- The rounded end of a survey drone's left wing.
- Datum: the trailing edge on the wing's end face, 1,538 mm from the aircraft's centreline.
- Wing there: NACA 4413, 195 mm chord, losing 0.127 mm of chord per mm of span; straight trailing edge; skins 0.7 mm thick on a plywood rib.
- A carbon spar tube, 16 mm outside and 14 inside, ends flush with that face, 158 mm ahead of the datum and 6 mm above the chord line.
- Load: about 10 N of lift in a 3 g turn, and knocks when the panel is stood on its end.
- It may reach at most 62 mm beyond the face, for a span of 3.2 m.
- Sun and showers. 60 a year.

Lift is small here, so the tip is shaped for smooth flow and for knocks. It carries the wing's section on for 62 mm. The trailing edge stays straight, and the nose curves back until 31 mm of chord is left.

Its surface curves both ways and it needs a peg inside. PA12 powder printing gives both in one piece without a tool, and the nylon is tough enough to be stood on.

The shell is about 1.2 mm thick, more at the nose, and open toward the rib. The last 13 mm of span and the rear 22 mm of chord are solid, because they take the knocks; the rear is also too thin to hollow usefully.

A hollow peg, 13.85 mm across and 10 mm long, enters the spar. It sets the tip's place and adds glue area to the narrow rim. A 2 mm web across the section carries it.

The model, in CadQuery:

```python
"""Left wing tip, drawn as the right one and mirrored at the end.

X = 0 is the aircraft's centreline, +Y is forward and Z = 0 is the chord plane. The brief's datum lies at (-1538, -220, 0) in the result.
"""

import math
import cadquery as cq

SKIN, TE_LAND = 0.7, 1.5
WING_TE, WING_CHORD, WING_TAPER = -220, 390, 0.127
WING_CAMBER, WING_THICK = 0.04, 0.13  # NACA 4413
HALF_SPAN = 1600
TIP = ((1538, 0), (1552, 3), (1565, 12), (1577, 32), (1587, 64), (1595, 108), (HALF_SPAN, 156))  # x, chord lost to the round tip
SPAR_BORE, SPAR_Y, SPAR_Z = 14, -62, 6


def block(x0, x1, y0, y1, z0, z1):
    return cq.Workplane().box(x1 - x0, y1 - y0, z1 - z0, centered=False).translate((x0, y0, z0))


def chord(x):
    return WING_CHORD - WING_TAPER * abs(x)


def naca(u, side, camber, thick):
    """Height of a NACA four-digit section, in chords, at u chords behind its nose."""
    mean = camber / 0.16 * (0.8 * u - u * u) if u < 0.4 else camber / 0.36 * (0.2 + 0.8 * u - u * u)
    return mean + side * 5 * thick * (0.2969 * u ** 0.5 - 0.126 * u - 0.3516 * u ** 2 + 0.2843 * u ** 3 - 0.1036 * u ** 4)


def core(x):
    """Chord of the mould line, the inner face of the skins."""
    return chord(x) - SKIN - TE_LAND


def foil_curve(x, side, out, lost=0):
    """The upper (side 1) or lower curve at x, from nose to tail, out from the mould line. lost: chord lost to the round tip."""
    length, points = core(x) - lost, []
    height = lambda u: naca(u, side, WING_CAMBER, WING_THICK)
    for k in range(14):
        u = (1 - math.cos(math.pi * k / 14)) / 2
        normal = cq.Vector(0, height(u + 1e-5) - height(u), 1e-5).normalized() * side if k else cq.Vector(0, 1, 0)
        step = max(out, -0.4 * length * naca(u, 1, 0, WING_THICK)) if u > 0.5 else out
        points.append(cq.Vector(x, WING_TE + TE_LAND + length * (1 - u), length * height(u)) + normal * step)
    points.append(cq.Vector(x, WING_TE + TE_LAND * (1 - out / SKIN), side * out) if out > 0 else cq.Vector(x, WING_TE + TE_LAND, 0))
    ways = [cq.Vector(0, -0.05, side) * (abs(points[1].z) * 0.97), (points[-1] - points[-2]) * 0.5]
    return cq.Edge.makeSpline(points, tangents=ways, parameters=list(range(15)), scale=False)


def full_foil(x, out, lost=0):
    upper, lower = (foil_curve(x, side, out, lost) for side in (1, -1))
    tail = [cq.Edge.makeLine(upper.endPoint(), lower.endPoint())] if out > 0 else []
    return cq.Wire.assembleEdges([upper, lower, *tail])


def loft(foils, ruled=False):
    return cq.Workplane(obj=cq.Solid.makeLoft(foils, ruled))


def make_wing_tip():
    """A hollow cap with a peg for the outer spar."""
    root = TIP[0][0]
    cap = loft([full_foil(x, SKIN, lost) for x, lost in TIP])
    hollow = loft([full_foil(x, -0.5, 1.1 * lost + 2) for x, lost in TIP[:-2]]).intersect(
        block(0, HALF_SPAN, WING_TE + 22, 0, -20, 40)
    )
    web = loft([full_foil(x, 0) for x in (root, root + 2)], ruled=True).intersect(
        block(0, HALF_SPAN, SPAR_Y - 8, SPAR_Y + 8, -20, 40)
    )
    peg = (
        cq.Workplane("YZ", origin=(root, SPAR_Y, SPAR_Z))
        .circle((SPAR_BORE - 0.15) / 2)
        .circle((SPAR_BORE - 3) / 2)
        .extrude(-10)
    )
    return cap.cut(hollow).union(web).union(peg)


part = make_wing_tip()

result = part.mirror("YZ")
```
